A cast epoxy pull rod drives the moving contact of each breaker pole. It needs a strong thread in either end, so three poles take six pieces, 1,800 a year.

Measure from the insert's outer face, which stands 1 mm proud of the resin. An M16 stud enters by 23 mm; at the other end it is the M16 thread of a steel shoe, equally deep, whose 24 mm shoulder bears on the face. The rod's end is 54 mm across down to a depth of 58 mm and then narrows to 40 mm; at the upper end, its outermost 9 mm are only 42 mm across.

When the breaker opens, the drive snatches the rod: an estimated 30 kN in tension, still to be tested, 10,000 times. Closed, the rod carries 3.3 kN in compression. The upper end is live at 40.5 kV, so the resin round it must not crack. Indoors, -25 to +40 °C.

The snatch decides this part: 30 kN has to pass from a thread into brittle resin. A smooth plug would rely on adhesion alone, so the insert has three grooves that lock into the casting. Each is 8 mm wide at its mouth, not counting the radii of its edges, and 2.5 mm deep, with sloping flanks. The resin in them shears at 30,000 / (3 × 8 × π × 30) = 13 MPa; a single groove would bring 40.

The body is 30 mm across, which leaves 12 mm of resin round the grooves, and 55 mm long, so it ends before the rod narrows. The M16 hole is 29 mm deep, 6 mm more than the stud needs.

The weakest section is the first groove, where the hole still runs: 30,000 N / 290 mm² = 103 MPa. C45 bears that repeatedly.

It is turned from bar, slotted with a driven 6 mm cutter on the same lathe, tapped and parted. The buried end has a 3 mm radius, since a sharp corner would start a crack in the resin and concentrate the field.

The same goes for the grooves' twelve edges, just where the resin takes the load: sharp, they would crack it, so at mouths and floors alike they have a 1 mm radius.

If the insert were round all over, nothing but adhesion would keep it from turning. To stay tight under 30 kN, the M16 thread takes about 0.2 × 16 mm × 30 kN = 96 N m. So four lengthwise slots are milled between the face and the first groove, each 8 mm wide, 3.5 mm deep and 14 mm long, with their edges rounded alike. At 2.5 mm deep, their sides would be only 2 mm high, too low for the radii at mouth and floor. Less its round corners, each slot measures 104 mm², so the resin in them shears at 96,000 / (4 × 104 × 15) = 15 MPa.

The slots leave 3.5 mm of steel over the thread and a section of about 400 mm², so the first groove remains the weakest. The pull rod's designer is asked to draw the resin into these slots too.

The model, in build123d:

```python
"""Rod insert."""

from build123d import *

BLIND = {4: 10, 6: 16, 8: 21, 12: 27, 16: 29}  # depth of a blind tapped hole: its screw ends three pitches short of it
ROD_INSERT_D = 30
ROD_INSERT_L = 55
ROD_GROOVES = 3
ROD_GROOVE_DEPTH = 2.5
ROD_EDGE = 1  # radius on the edges of grooves and slots, since sharp ones would crack the resin
ROD_SLOTS = 4  # they keep the insert from turning in the resin
ROD_SLOT_W = 8
ROD_SLOT_Z = (3, 17)
ROD_SLOT_DEPTH = 3.5  # leaves its sides high enough for the radii at mouth and floor


def outline(*corners):
    """A polygon; a corner (u, v, r) is rounded."""
    with BuildSketch() as s:
        Polygon(*[c[:2] for c in corners], align=None)
        for c in corners:
            if len(c) > 2:
                fillet(s.vertices().sort_by_distance((c[0], c[1], 0))[0], c[2])
    return s.sketch


def discs(d, *centres):
    with BuildSketch() as s:
        with Locations(*(centres or [(0, 0)])):
            Circle(d / 2)
    return s.sketch


SKETCH_PLANES = {"X": (Plane.YZ, Vector(1, 0, 0)), "Y": (Plane.XZ, Vector(0, 1, 0)), "Z": (Plane.XY, Vector(0, 0, 1))}


def pad(sketch, start, end, along="Z", mode=Mode.ADD):
    """Extrudes between two coordinates. The sketch's (u, v) are (y, z) along X, (x, z) along Y and (x, y) along Z."""
    plane, way = SKETCH_PLANES[along]
    extrude(Pos(way * start) * (plane * sketch), end - start, dir=way, mode=mode)


def pocket(sketch, start, end, along="Z"):
    pad(sketch, start, end, along, Mode.SUBTRACT)


def bore(d, start, end):
    pocket(discs(d), start, end)


def lathe(*profile, mode=Mode.ADD):
    """Revolves a closed profile of (radius, z) about z."""
    revolve(Plane.XZ * outline(*profile), Axis.Z, mode=mode)


def insert_grooves(long, count=1):
    """Where each anchoring groove of a cast-in insert begins and ends."""
    return [(long - 14 - 11 * k, long - 6 - 11 * k) for k in reversed(range(count))]


def insert_profile(d, long, count=1, deep=1.5, *edge):
    """A radius given last rounds the grooves' edges."""
    r = d / 2
    grooves = [c for a, b in insert_grooves(long, count)
               for c in ((r, a, *edge), (r - deep, a + 2, *edge), (r - deep, b - 2, *edge), (r, b, *edge))]
    return [(0, 0), (r, 0), *grooves, (r, long, 3), (0, long)]


def rod_insert_profile():
    return insert_profile(ROD_INSERT_D, ROD_INSERT_L, ROD_GROOVES, ROD_GROOVE_DEPTH, ROD_EDGE)


def rod_slot():
    """What the cutter takes out for a slot on +x."""
    half, (start, end) = ROD_SLOT_W / 2, ROD_SLOT_Z
    with BuildPart() as cut:
        pad(outline((-half, start, 3), (half, start, 3), (half, end, 3), (-half, end, 3)), ROD_INSERT_D / 2 - ROD_SLOT_DEPTH, ROD_INSERT_D, "X")
        fillet(cut.edges().group_by(Axis.X)[0], ROD_EDGE)
    return cut.part


with BuildPart() as p:
    lathe(*rod_insert_profile())
    slot = rod_slot()
    add([Rot(0, 0, 45 + k * 360 / ROD_SLOTS) * slot for k in range(ROD_SLOTS)], mode=Mode.SUBTRACT)  # clear of the solid's seam on +x
    land = p.faces().filter_by(GeomType.CYLINDER).sort_by(SortBy.AREA)[-1]
    fillet([edge for mouth in land.inner_wires() for edge in mouth.edges()], ROD_EDGE)
    bore(16, 0, BLIND[16])

result = p.part
```
